Keep boots and branches out of the place behind a mower's right track sprocket, where the rubber track runs up onto it. The datum is the top outer edge of the beam below: x outward, z up, y rearward from the machine's zero.

The sprocket's axis is at y 160, z 162, and its teeth reach a radius of 98 mm, with their outer face at x −37.5. Sprocket bolt heads stand out to x −29.5 within 43 mm of the axis, and the shaft's end bolt reaches x −5.5. The track's rear run leaves the sprocket at about y 234, z 210 and slopes down to about y 368, z 6. The beam's top offers two M6 bolts at x −19, y 135 and 235. The sprocket turns at 100 rpm in mud and wet grass. We build 400 a year.

The guard takes knocks, so it is 3 mm S235, laser cut and folded in one piece. Its outer face is flush with the beam, and its inner face passes the shaft's end bolt with 2.5 mm to spare.

The plate covers y 152 to 320 and follows the band: its rear edge rises at y 320 to z 55, then runs through y 224, z 203 and y 198, z 228 to the front edge at y 158, z 238. From z 55 up that leaves 12 to 15 mm to the band, which stops boots and branches but not twigs. Below z 55 the gap widens to 40 mm at the foot; a branch can get in there. The corner stops it as long as it sticks out, but a piece that breaks off behind the plate can ride up on the band to the sprocket. Watch for this on the first machine. A plate that ended at z 178, just above the axis, would miss the very place to be guarded: the track meets the sprocket at z 210, 32 mm higher, and the opening up to the band would be as much as 72 mm high, enough for the toe of a boot. With a rear edge that slopes from y 285, z 60 to y 225, z 178, the gap behind it would be 25 to 40 mm, enough for a branch. Ahead of the plate the sprocket stays open. The track's guide horns run 13.5 mm inboard of the plate, but they are 20 mm deep and must be lifted over its edge when the track is fitted, with the idlers drawn in. Try this on the first machine. The rear run is the slack one in reverse: see there too that it keeps off the plate's edge.

The front edge folds inward as a stiffener. It stops at z 112, which is 7 mm below the lowest sweep of the sprocket bolts, and reaches x −30, 7.5 mm short of the sprocket's face. Two feet fold out at the bottom, one forward to the bolt at y 135 and an 80 mm one inward round the bolt at y 235.

CAD program (FreeCAD, mm):

```python
"""Right sprocket guard."""

import FreeCAD as App
import Part
from FreeCAD import Vector
from math import cos, radians, sin, tan

SIDES = (-1, 1)
CLEAR = {3: 3.4, 4: 4.5, 6: 6.6, 8: 9, 10: 11}  # clearance holes, ISO 273 medium
SHEET = 3
BEAM_W = 85
GUARD_Y, GUARD_H, GUARD_BOLT_X, GUARD_BOLT_Y, GUARD_TAB = (152, 320), 238, 23.5, (135, 235), 80


def outline(*corners):
    """A face at x = 0 through the corners (y, z); a third number rounds that corner."""
    points = [Vector(0, c[0], c[1]) for c in corners]
    bends = []
    for i, c in enumerate(corners):
        p = points[i]
        if len(c) == 2:
            bends.append([p])
            continue
        r = c[2]
        to_last = (points[i - 1] - p).normalize()
        to_next = (points[(i + 1) % len(points)] - p).normalize()
        half = to_last.getAngle(to_next) / 2
        start = p + to_last * (r / tan(half))
        middle = p + (to_last + to_next).normalize() * (r / sin(half) - r)
        end = p + to_next * (r / tan(half))
        bends.append([start, middle, end])
    edges = []
    for i, bend in enumerate(bends):
        edges.append(Part.LineSegment(bends[i - 1][-1], bend[0]).toShape())
        if len(bend) == 3:
            edges.append(Part.Arc(*bend).toShape())
    return Part.Face(Part.Wire(edges))


def flange(a, b, out, fold, t, leg):
    """A bend and its flat leg on the edge a-b of a sheet's inner face: the sheet runs on toward `out` and turns toward `fold`."""
    a, b, out, fold = Vector(*a), Vector(*b), Vector(*out), Vector(*fold)
    r, mid = t, radians(45)

    def at(u, v):
        return a + out * u + fold * v

    def halfway(rr):
        return at(rr * sin(mid), r - rr * cos(mid))

    profile = Part.Wire([
        Part.Arc(at(0, 0), halfway(r), at(r, r)).toShape(),
        Part.LineSegment(at(r, r), at(r, r + leg)).toShape(),
        Part.LineSegment(at(r, r + leg), at(r + t, r + leg)).toShape(),
        Part.LineSegment(at(r + t, r + leg), at(r + t, r)).toShape(),
        Part.Arc(at(r + t, r), halfway(r + t), at(0, -t)).toShape(),
        Part.LineSegment(at(0, -t), at(0, 0)).toShape(),
    ])
    return Part.Face(profile).extrude(b - a)


def make_sprocket_guard():
    """The +x guard; x = 0 is its outer face, z = 0 the top of the beam."""
    front, rear = GUARD_Y
    bend, hole_x, reach = 2 * SHEET, GUARD_BOLT_X - BEAM_W / 2, 30
    # From the rear corner up, the edge follows the track's band, 12 to 15 inside it
    face = outline((front + bend, bend), (rear, bend), (rear, 55, 20), (224, 203, 15), (198, 228, 15), (front + bend, GUARD_H, 10))
    guard = face.extrude(Vector(-SHEET, 0, 0))
    guard = guard.multiFuse([
        flange((-SHEET, front + bend, bend), (-SHEET, front + bend, 112), (0, -1, 0), (-1, 0, 0), SHEET, reach - bend),
        flange((-bend - 3, front, bend), (-reach, front, bend), (0, 0, -1), (0, -1, 0), SHEET, 26),
        flange(*[(-SHEET, GUARD_BOLT_Y[1] + s * GUARD_TAB / 2, bend) for s in SIDES], (0, 0, -1), (-1, 0, 0), SHEET, reach - bend - 2),
    ]).removeSplitter()
    for y in GUARD_BOLT_Y:
        guard = guard.cut(Part.makeCylinder(CLEAR[6] / 2, SHEET, Vector(hole_x, y, 0)))
    return guard


result = make_sprocket_guard()
Part.show(result)
```
